- First gear of a toy's drive, on the shaft of a small motor.
- Datum: the motor's front face, measured forward along its shaft.
- Shaft: 1.0 mm in diameter, knurled at its end, which is at 5.0 mm.
- It drives a face gear of 27 teeth, module 0.3, 20°, at 3:1. That gear's axis crosses the shaft's at 8.74 mm, its teeth lie 3.95 to 4.6 mm from its own axis, and their tips stand 1.17 mm from the motor's axis.
- Room: another wheel passes 2.05 mm to one side of the shaft's axis, and the face gear's hub starts at 6.9 mm.
- 52,000 rpm loaded, both ways; 0.46 mN m at stall.
- Its place along the shaft must come right without a gauge.
- 100,000 a year.

With 27 teeth opposite, 3:1 means nine. So few teeth would be undercut and weak at module 0.3, so I shift them out by 0.3 module. That thickens their roots and leaves 0.57 mm of material between root and bore. The tip radius is 1.73 mm.

The load is small, 0.46/1.35 = 0.34 N at a tooth. The press fit is the greater risk, because it tries to split the thin ring under the teeth. A plain collar, 1 mm long and 3.55 mm across, stiffens the motor end, and PA6 is tough enough to stretch a little over the knurl.

The bore is 0.985 mm and blind. Pressed on until the shaft meets its floor, the pinion puts its teeth from 3.4 to 5.6 mm, with the face gear's band at 4.1 to 4.8 mm well inside.

It is moulded with the teeth in a wire-cut insert and the gate on the collar, away from them.

CAD program (OpenSCAD, mm):

```openscad
/* Pinion. Pressed on until the motor's shaft meets the floor of its bore.

z = 0 is the end away from the motor, 5.6 mm ahead of the motor's front face, and z runs back toward the motor.
*/

$fn = 96;
eps = 0.01;

DRAFT = 1.0; // degrees
GRIP = 0.015; // on the plain diameter of a knurled press fit
LEAD_IN = 0.3;
MODULE = 0.3;
PRESSURE = 20.0;
SHIFT = 0.3;
BACKLASH = 0.05;
PINION_TEETH = 9;
PINION_ADDENDUM = 0.95; // modules; the tips keep a land
PINION_R = MODULE * (PINION_TEETH / 2 + PINION_ADDENDUM + SHIFT);
PIN_D = 1.0;
MOTOR_PINION_W = 2.2;
PINION_FLOOR = 0.6;
FLANK_STEPS = 12;

// A round boss of diameter d at z0 that narrows toward z1.
module post(d, z0, z1, draft = DRAFT) {
    translate([0, 0, z0])
        cylinder(h = z1 - z0, r1 = d / 2, r2 = d / 2 - (z1 - z0) * tan(draft));
}

// An upright hole, open at the top, with a lead-in at its mouth.
module bore(d, mouth, floor, lead_in = LEAD_IN) {
    rotate_extrude()
        polygon([
            [0, floor],
            [d / 2, floor],
            [d / 2, mouth - lead_in],
            [d / 2 + lead_in, mouth],
            [d / 2 + lead_in, mouth + eps],
            [0, mouth + eps]
        ]);
}

// The involute function, in degrees.
function involute(a) = tan(a) * 180 / PI - a;

// Half the angle that an involute tooth spans at radius r, in degrees.
function half_tooth(teeth, r) =
    let (
        pitch = MODULE * teeth / 2,
        thickness = MODULE * (PI / 2 + 2 * SHIFT * tan(PRESSURE)) - BACKLASH / 2
    )
    thickness / (2 * pitch) * 180 / PI + involute(PRESSURE)
        - involute(acos(min(1, pitch * cos(PRESSURE) / r)));

// Points along the arc from a through b to c.
function arc(a, b, c, steps = FLANK_STEPS) =
    let (
        u = b - a,
        v = c - a,
        centre = a + [v.y * (u * u) - u.y * (v * v), u.x * (v * v) - v.x * (u * u)]
            / (2 * (u.x * v.y - u.y * v.x)),
        p = a - centre,
        q = c - centre,
        sweep = atan2(p.x * q.y - p.y * q.x, p * q)
    )
    [for (i = [0:steps])
        let (t = sweep * i / steps)
        centre + [p.x * cos(t) - p.y * sin(t), p.x * sin(t) + p.y * cos(t)]];

// A spur gear with a tooth on +x.
module gear_outline(teeth) {
    tip = MODULE * (teeth / 2 + PINION_ADDENDUM + SHIFT);
    root = MODULE * (teeth / 2 - 1.25 + SHIFT);
    base = MODULE * teeth / 2 * cos(PRESSURE);
    middle = (base + tip) / 2;

    function at(r, s, k) =
        let (a = 360 * k / teeth + s * half_tooth(teeth, r))
        r * [cos(a), sin(a)];

    polygon([
        for (k = [0:teeth - 1])
            each concat(
                [at(root, -1, k)],
                arc(at(base, -1, k), at(middle, -1, k), at(tip, -1, k)),
                arc(at(tip, 1, k), at(middle, 1, k), at(base, 1, k)),
                [at(root, 1, k)]
            )
    ]);
}

module spur(teeth, z0, z1) {
    translate([0, 0, z0])
        linear_extrude(height = z1 - z0)
            gear_outline(teeth);
}

module pinion() {
    difference() {
        union() {
            spur(PINION_TEETH, 0, MOTOR_PINION_W + eps);
            post(2 * PINION_R + 0.1, MOTOR_PINION_W, MOTOR_PINION_W + 1.0); // collar, against splitting
        }
        bore(PIN_D - GRIP, MOTOR_PINION_W + 1.0, PINION_FLOOR);
    }
}

pinion();
```
